The switchgear, about 10 kg, is wired on this part at a bench. It then enters the cabinet straight through a 556 x 949 mm opening. Positions are from the opening's middle, as x / y; several values form a grid.

- Cabinet studs, M8: ±253 / ±464
- Plugs in the opening's left edge, their heads 1.5 mm into it: -278 / ±9, ±391, ±409
- Wall screws behind, M8 socket heads of 13 mm, to be reached with it in place: ±269 / ±466
- Switch, M5: -86.5, 211.5 / -117.5, -233.5
- Screw heads under the switch, 6.7 mm: -81.5, 206 / -147.5, -203.5
- Insulators, M8 from behind: 113.5 / 15.5; 148.5 / 45.5; 183.5 / 75.5
- Earth posts, M8: 261 / -285.5, -401.5
- Rail, M5: -210.5, 2.5, 215.5 / 320.5
- Ducts, M4: -197, 203 / 228.5, 415.5; 251 / -176.5, 113.5, 353.5
- Saddles, M4: 108.5, 143.5, 178.5, 213.5 / -272.5, -287.5; 27.5, 112.5, 195.5 / -257.5

It links the earth posts to the studs, and also serves our other ratings. 1,000 a year.

The door opening sets the outline: 552 x 944 mm passes with 2 mm to spare at the right, 0.5 mm at the left beside the plugs' heads, and 2.5 mm at top and bottom.

In height 0.5 mm at top and bottom would be too little. With ±0.8 mm on each size (ISO 2768-m) a 948 mm plate can be 948.8 mm high and the opening 948.2 mm, and it then jams by 0.6 mm. The 944 mm plate is at most 944.8 mm high, which leaves 3.4 mm in all. Beyond the stud holes it keeps 3.5 mm of sheet.

The plate is laser-cut from 2.5 mm galvanised sheet. Zinc protects it and still conducts, so the earth posts reach the studs without any paint to scrape off. In 2.5 mm an M5 screw finds three threads (2.5 / 0.8), so rail, switch, ducts and saddles screw straight into the plate and need no nuts behind it.

Both long edges are folded forward to 15 mm, which stiffens the plate while it is carried and leaves its back flat for the studs.

The corners are notched by 15 x 24 mm. The notch's edge stands 8 mm beside the wall screw's axis, and a 13 mm head passes.

Studs, insulators and earth posts have 9 mm holes. The screw heads under the switch sink into four more, so the switch lies flat. A further 38 holes, from 4.2 to 9 mm, are for the other ratings.

The part in build123d (millimetres):

```python
"""Mounting plate. Its front face is z = 0; the long edges are folded forward."""

from build123d import *

M4 = 4
M5 = 5
HEIGHT = 1000
FLOOR_V = 7  # the cabinet's body begins here, above the gland plate's screw heads that it stands on
BODY_H = HEIGHT - FLOOR_V
MID_V = FLOOR_V + BODY_H / 2
STUDS = (506, 928)
PLATE, PLATE_T, PLATE_RIM, PLATE_NOTCH, PLATE_HOLE = (552, 944), 2.5, 15, (15, 24), 9
SPARE_HOLES = {
    4.2: [(-250, 691), (-200, 691), (-250, 621), (-198, 621), (-250, 591), (-134, 416), (-114, 365), (-154, 306), (229, 562), (214, 416)],
    5.5: [(-264, 896), (-264, 761), (-224, 562), (-224, 384), (-245, 96), (176, 96)],
    6.8: [(-245, 651), (16, 557), (35, 548), (-34, 528), (-34, 492), (-84, 498), (175, 651), (64, 439), (71, 429)],
    9: [(-144, 647), (-194, 557), (-191, 489), (-153, 490), (-133, 490), (-193, 379), (-191, 355), (-153, 297), (-133, 297), (-156, 285), (220, 558), (75, 491), (118, 494)],
}
RAIL_U = 2.5
RAIL_V = 824
RAIL_SCREWS = [-213, 0, 213]
DUCT_WIDE = 40
CROSS_DUCT_L, CROSS_DUCT_VS = 456, [919, 732]
RISER_U = 251
RISER_V = 617
CROSS_DUCT_U = RISER_U - DUCT_WIDE / 2 - CROSS_DUCT_L / 2
CROSS_DUCT_SCREWS = [-200, 200]
RISER_SCREWS = [-290, 0, 240]
SHAFT_U, SHAFT_V = 42.5, 328
POLE = 35
MECH, MOTOR_BAY, END_T = 37, 100.5, 10
POLE_AS = [MECH / 2 + POLE * (k + 0.5) for k in range(4)]  # N, L1, L2, L3
LEFT_A, RIGHT_A = -MECH / 2 - MOTOR_BAY, MECH / 2 + 4 * POLE
FEET = [(a, b) for a in (-129, 169) for b in (58, -58)]
BASE_SCREW_B = 28
BASE_SCREWS = [(a, s * BASE_SCREW_B) for a in (LEFT_A - END_T / 2, RIGHT_A + END_T / 2) for s in (1, -1)]
TAP_SADDLES = [(a + POLE - 5, b) for b in (-112, -97) for a in POLE_AS]  # on the mounting plate, behind the installer's cables: a row for the mains, one for the generator
MOTOR_SADDLES = [(a, -82) for a in (153, 70, -15)]
LOAD_BAR_TOPS = [578, 608, 638]
INSULATOR_DOWN = 59
EARTH_U = 261
EARTH_V = 160
EARTH_PITCH = 29
EARTH_VS = [EARTH_V + k * EARTH_PITCH for k in (2, 1, 0, -1, -2)]


def corners(wide, high):
    return [(su * wide / 2, sv * high / 2) for su in (1, -1) for sv in (1, -1)]


def outline(points):
    """A polygon that faces +z, whichever way its corners run."""
    area = sum(p[0] * q[1] - q[0] * p[1] for p, q in zip(points, points[1:] + points[:1]))
    with BuildSketch() as s:
        Polygon(*(points if area > 0 else points[::-1]), align=None)
    return s.sketch


def both_sides(half):
    """A line of corners, then its mirror image across x = 0 on the way back."""
    return half + [(-x, y) for x, y in half[::-1]]


def dots(places, d):
    with BuildSketch() as s:
        with Locations(*places):
            Circle(d / 2)
    return s.sketch


def folded(points, t, r=None):
    """The section of a sheet that lies to the left of a line of corners, bent at each with the inside radius r."""
    line = [Vector(p) for p in points]
    ways = [(q - p).normalized() for p, q in zip(line, line[1:])]
    lefts = [Vector(-d.Y, d.X) for d in ways]
    other = [p + (a + b) * (t / (1 + a.dot(b))) for p, a, b in zip(line, lefts[:1] + lefts, lefts + lefts[-1:])]
    with BuildSketch() as s:
        add(outline([(p.X, p.Y) for p in line + other[::-1]]))
        for k in range(1, len(line) - 1):
            inner, outer = (other[k], line[k]) if ways[k - 1].cross(ways[k]).Z > 0 else (line[k], other[k])
            fillet(s.vertices().sort_by_distance(inner)[0], r or t)
            fillet(s.vertices().sort_by_distance(outer)[0], (r or t) + t)
    return s.sketch


RAIL_SCREW_PLACES = [(RAIL_U + u, RAIL_V) for u in RAIL_SCREWS]
DUCT_SCREW_PLACES = [(CROSS_DUCT_U + u, v) for v in CROSS_DUCT_VS for u in CROSS_DUCT_SCREWS] + [(RISER_U, RISER_V + v) for v in RISER_SCREWS]
FOOT_PLACES, BASE_SCREW_PLACES, SADDLE_PLACES = [[(SHAFT_U + a, SHAFT_V + b) for a, b in places] for places in (FEET, BASE_SCREWS, TAP_SADDLES + MOTOR_SADDLES)]
INSULATOR_PLACES = [(SHAFT_U + a, top - INSULATOR_DOWN) for a, top in zip(POLE_AS[1:], LOAD_BAR_TOPS)]
STUD_PLACES = [(u, MID_V + v) for u, v in corners(*STUDS)]

(wide, high), (notch_u, notch_v) = PLATE, PLATE_NOTCH
clear = STUD_PLACES + INSULATOR_PLACES + BASE_SCREW_PLACES + [(EARTH_U, v) for v in EARTH_VS[::4]]
tapped = [(M4, DUCT_SCREW_PLACES + SADDLE_PLACES), (M5, RAIL_SCREW_PLACES + FOOT_PLACES)]
with BuildPart() as p:
    extrude(Plane.XZ * folded(both_sides([(-wide / 2, PLATE_RIM - PLATE_T), (-wide / 2, -PLATE_T)]), PLATE_T), high / 2, both=True)
    with Locations(*corners(wide, high)):  # they let socket cap screws and their key through to the wall holes
        Box(2 * notch_u, 2 * notch_v, 2 * PLATE_RIM, mode=Mode.SUBTRACT)
    for d, places in [(PLATE_HOLE, clear), *tapped, *SPARE_HOLES.items()]:
        extrude(dots([(u, v - MID_V) for u, v in places], d), -PLATE_T, mode=Mode.SUBTRACT)

result = p.part
```
